When a drone's spray tank is lowered between two rails, a sprung catch on the right rail must give way, snap over a ledge of the tank and hold it down with up to 372 N, until a finger draws it aft from under the rail. Measured from the mouth of its guide, at the guide's mid-height on the rail's face, the glass-filled nylon guide runs 36 mm aft and is 22.6 mm high and 18.3 mm deep inside; 30 mm aft, a rib 1.5 mm thick hangs 3 mm from its roof, and a lug there seats a spring 15 mm across, 28 mm long as fitted, with its axis 10 mm off the rail. The ledge begins 4 mm ahead of the mouth and 12 mm below mid-height, the tank leaves 25 mm off the rail, 26 mm ahead and 61 mm aft, the rail's underside is 39 mm below, and 2,000 are needed a year, wet with crop chemicals.

Acetal slides well on glass-filled nylon without grease and takes up hardly any water, so the fit stays free when wet. The piece is injection-moulded.

The slide is 22 mm high and 18 mm deep, which leaves 0.3 mm to the guide on each side. Its nose reaches 18 mm ahead of the mouth and laps the ledge by 14 mm. The underside is flat and square to the lift, so the load can't push the latch open. On top, a ramp 35 degrees from the upright lets the sinking tank push it back.

A groove 17.5 mm long takes the guide's 1.5 mm rib. That gives 16 mm of travel, 2 mm more than the lap, and stops the latch both ways. The spring lies in an open pocket behind a 2 mm wall.

Behind the guide, a tab 3 mm thick reaches down to the level of the rail's underside, where a finger finds it. A thin web braces it. The nose is cored out to keep the walls even.

CAD program (CadQuery, mm):

```python
"""Right tank latch. In the frame of its guide, y up. The sinking tank pushes the ramp aside, the flat underside holds it, and a finger under the rail draws the tab aft"""

import math
import cadquery as cq

DRAFT = 1
RIB_DRAFT = 0.6
GUIDE_L = 36
GUIDE_WALL = 2.5
GUIDE_LUG = 1.5
GUIDE_PLAY = 0.3
SLIDE_H, SLIDE_T, SLIDE_NOSE, SLIDE_LAP, SLIDE_RAMP, SLIDE_TRAVEL = 22, 18, 18, 14, 35, 16
SLIDE_WALL, SLIDE_STOP_H, SLIDE_TAB_L, SLIDE_TAB_T, SLIDE_TAIL = 2, 3, 39, 3, 43
SLIDE_CELL = [(0, -8), (13.5, -8), (13.5, -6), (2.8, 9), (0, 9)]  # cores the nose out
COIL_FITTED = 28


def tan(angle):
    return math.tan(math.radians(angle))


def rect(x0, x1, y0, y1):
    return [(x0, y0), (x1, y0), (x1, y1), (x0, y1)]


def drafted(points, z0, z1, draft=DRAFT):
    """A prism that has the outline at z0 and narrows toward z1."""
    return cq.Workplane("XY", origin=(0, 0, z0)).polyline(points).close().extrude(z1 - z0, taper=draft)


GUIDE_ROOF = SLIDE_T + GUIDE_PLAY
SLIDE_GRIP = -GUIDE_L - SLIDE_WALL / 2
COIL_SEAT = -SLIDE_WALL - COIL_FITTED

half, ramp, tail = SLIDE_H / 2, SLIDE_NOSE - SLIDE_LAP, SLIDE_GRIP - SLIDE_TAB_T
nose = [(SLIDE_NOSE, -half), (SLIDE_NOSE, half - SLIDE_LAP / tan(SLIDE_RAMP)), (ramp, half)]

cell = drafted(SLIDE_CELL, SLIDE_T, SLIDE_WALL, RIB_DRAFT).edges("not >Z").fillet(0.8)
room = (
    drafted(rect(-SLIDE_TAIL - 2, -SLIDE_WALL, SLIDE_WALL - half, half - SLIDE_WALL), SLIDE_T, SLIDE_WALL, RIB_DRAFT)
    .edges("not >Z")
    .fillet(0.8)
)
stop = drafted(
    rect(COIL_SEAT - GUIDE_LUG, COIL_SEAT + SLIDE_TRAVEL, -SLIDE_H, SLIDE_H),
    GUIDE_ROOF,
    SLIDE_T - SLIDE_STOP_H,
    RIB_DRAFT,
)

latch = (
    drafted([*nose, (tail, half), (tail, -half)], 0, SLIDE_T)
    .union(drafted(rect(tail, SLIDE_GRIP, -SLIDE_TAB_L, 0), 0, SLIDE_T))
    .edges(cq.selectors.NearestToPointSelector((SLIDE_GRIP, -half, SLIDE_T / 2)))
    .fillet(SLIDE_WALL / 2)
    .faces(">Z")
    .edges()
    .fillet(GUIDE_WALL / 2 - GUIDE_PLAY)
    .union(drafted([(tail + 1, half - 1), (-SLIDE_TAIL, -half), (tail + 1, 1 - SLIDE_TAB_L)], 0, SLIDE_WALL))
    .cut(cell)
    .cut(room)
    .cut(stop)
)

result = latch
```
